When a patient lies flat on a stepping table, the soles stand upright and the heels would slide off their footplates. A guard at the heel must hold about 80 N, the weight of a heavy patient's lower leg. The footplate is aluminium, 12 mm thick with a 3 mm mat on top, and 130 mm wide. Its heel end has two corners of 55 mm radius with a 20 mm flat between them. A moving spring passes behind, so nothing may stand out more than 6 mm from the plate's edge. Shoes of all sizes must enter from the front, and the guard is wiped daily. 400 are needed a year.

The guard follows the plate's edge, so a bent strip is the simplest shape. I cut it from 3 mm 5052-H32 aluminium, which bends well in this temper, and roll it to a 55 mm inner radius, so that it lies against the plate. With low screw heads it stands out about 5 mm, inside the 6 mm limit.

It wraps 60° round each corner and ends in short straight lips, leaving the front open for the shoe. It is 55 mm high from the plate's underside, so 40 mm stands above the mat. The upper front corners are rounded to 5 mm.

Two 4.5 mm holes, 10 mm apart in the flat and at half the plate's thickness, take M4 screws into the edge. With 80 N acting 35 mm up and the strip's lower edge as pivot, the screws share 80 × 35 / 6 = 470 N, which is little for two M4.

The model, in FreeCAD:

```python
"""Heel cup."""

import math

import FreeCAD as App
import Part
from FreeCAD import Vector

SIDES = (-1, 1)  # of the cup's middle, along y
SOLE_T = 12
SOLE_WIDTH = 130
HEEL_R, HEEL_H, HEEL_T = 55, 55, 3


def sin(degrees):
    return math.sin(math.radians(degrees))


def cos(degrees):
    return math.cos(math.radians(degrees))


def wall(r):
    """One face line of the cup, with bends of radius r, from its +y end to its -y end."""
    def bend(angle, side):
        return Vector(HEEL_R - r * cos(angle), side * (flat + r * sin(angle)), 0)

    start, end = (bend(60, side) + Vector(6 * sin(60), side * 6 * cos(60), 0) for side in (1, -1))
    return [
        Part.LineSegment(start, bend(60, 1)).toShape(),
        Part.Arc(bend(60, 1), bend(30, 1), bend(0, 1)).toShape(),
        Part.LineSegment(bend(0, 1), bend(0, -1)).toShape(),
        Part.Arc(bend(0, -1), bend(30, -1), bend(60, -1)).toShape(),
        Part.LineSegment(bend(60, -1), end).toShape(),
    ], start, end


HEEL_SCREW_Y = 5

flat = SOLE_WIDTH / 2 - HEEL_R
outer, outer_start, outer_end = wall(HEEL_R + HEEL_T)
inner, inner_start, inner_end = wall(HEEL_R)
profile = Part.Face(Part.Wire([
    *outer,
    Part.LineSegment(outer_end, inner_end).toShape(),
    *reversed(inner),
    Part.LineSegment(inner_start, outer_start).toShape(),
]))
cup = profile.extrude(Vector(0, 0, HEEL_H))

# Round the top corners at both ends of the strip
corners = [e for e in cup.Edges if e.CenterOfMass.z > HEEL_H - 0.01 and abs(e.Length - HEEL_T) < 0.01]
cup = cup.makeFillet(5, corners)

for side in SIDES:
    cup = cup.cut(Part.makeCylinder(4.5 / 2, HEEL_T, Vector(-HEEL_T, side * HEEL_SCREW_Y, SOLE_T / 2), Vector(1, 0, 0)))

result = cup
Part.show(result)
```
